Three sensors under the nose of an AGV read tags and magnetic markers in the floor, and they need something to hang from. Their backs lie in one upright plane, which is the datum, and their middles are 44 mm above the floor. The tag reader, 80 wide, 36 deep and 24 high, is central, with M4 inserts 60 mm apart. A marker sensor 44 mm wide sits 105 mm to each side, inserts 30 mm apart. Each sensor's lead must pass to the rear. Overhead is a steel plate, underside 100 mm up, with M5 threads 60 mm either side of centre and 22 mm ahead of the datum. Castors sweep to 54 mm ahead of it. The sensors weigh 165 g together; 300 sets a year.

Steel right behind the magnetic sensors would bend the field they measure, so this is 3 mm 5052 aluminium. It is laser-cut with a single bend, at a 4 mm inside radius so the alloy doesn't crack.

One leg lies under the plate and reaches 35 mm ahead of the datum, 19 mm short of the castors' sweep. The other hangs down behind the sensors to 32 mm above the floor, level with the reader's underside, so the bracket hangs no lower than the reader.

It is 270 mm wide, 8 mm past the outer sensors at each end. Six 4.5 mm holes take the sensors' screws from behind. Above each sensor a 12 mm hole holds a grommet, so the lead doesn't chafe on a cut edge.

The model, in build123d:

```python
"""Marker bracket, about its upper rear edge.

y runs rearward and z up. y = 0 is the hanging leg's rear face, 3 behind the datum; z = 0 is the steel plate's underside, 100 above the floor.
MARKER_Y and the y of MARKER_SCREWS are measured from the AGV's front; MARKER_Z and LEAD_Z from the floor.
"""

from build123d import *

WALL = 3
CASTOR_H = 100
MARKER_Y, MARKER_X, MARKER_Z, MARKER_SCREWS = 380, 105, 44, [(-60, 355), (60, 355)]
LEAD_X = (-MARKER_X, 0, MARKER_X)
LEAD_Z = 73
LEAD_HOLE = 12
READER_HOLES = [s * x for s in (-1, 1) for x in (30, MARKER_X - 15, MARKER_X + 15)]
RIGHT = (1, 0, 0)
REAR = (0, 1, 0)
UP = (0, 0, 1)


def facing(point, z=UP, x=None):
    """A place whose z axis points that way."""
    return Plane(point, x_dir=x or (REAR if abs(z[0]) == 1 else RIGHT), z_dir=z).location


def behind(y0, points):
    """The points as seen from an origin at y0."""
    return [(x, y - y0) for x, y in points]


def holes(places, d, depth):
    with Locations(*places):
        Hole(d / 2, depth)


def folded(outside, t, radius=None):
    """The section of a folded sheet: the metal lies t deep to the right of the line through these corners."""
    radius, line = radius or t, [Vector(p) for p in outside]
    ways = [(b - a).normalized() for a, b in zip(line, line[1:])]
    normals = [Vector(w.Y, -w.X) for w in ways]
    other = [p + (a + b) * (t / (1 + a.dot(b))) for p, a, b in zip(line, normals[:1] + normals, normals + normals[-1:])]
    with BuildSketch(mode=Mode.PRIVATE) as section:
        Polygon(*other, *line[::-1], align=None)
        for p, q, a, b in zip(line[1:], other[1:], ways, ways[1:]):
            for corner, r in zip((p, q), (radius + t, radius) if a.cross(b).Z < 0 else (radius, radius + t)):
                fillet(section.vertices().sort_by_distance(corner)[0], r)
    return section.sketch


CLEAR = {3: 3.4, 4: 4.5, 5: 5.5, 6: 6.6, 8: 9}

with BuildPart() as bracket:
    with BuildSketch(Plane.YZ):
        add(folded([(-38, 0), (0, 0), (0, MARKER_Z - 12 - CASTOR_H)], WALL, 4))
    extrude(amount=MARKER_X + 30, both=True)
    holes(behind(MARKER_Y, MARKER_SCREWS), CLEAR[5], WALL)
    holes([facing((x, 0, MARKER_Z - CASTOR_H), REAR) for x in READER_HOLES], CLEAR[4], WALL)
    holes([facing((x, 0, LEAD_Z - CASTOR_H), REAR) for x in LEAD_X], LEAD_HOLE, WALL)

result = bracket.part
```
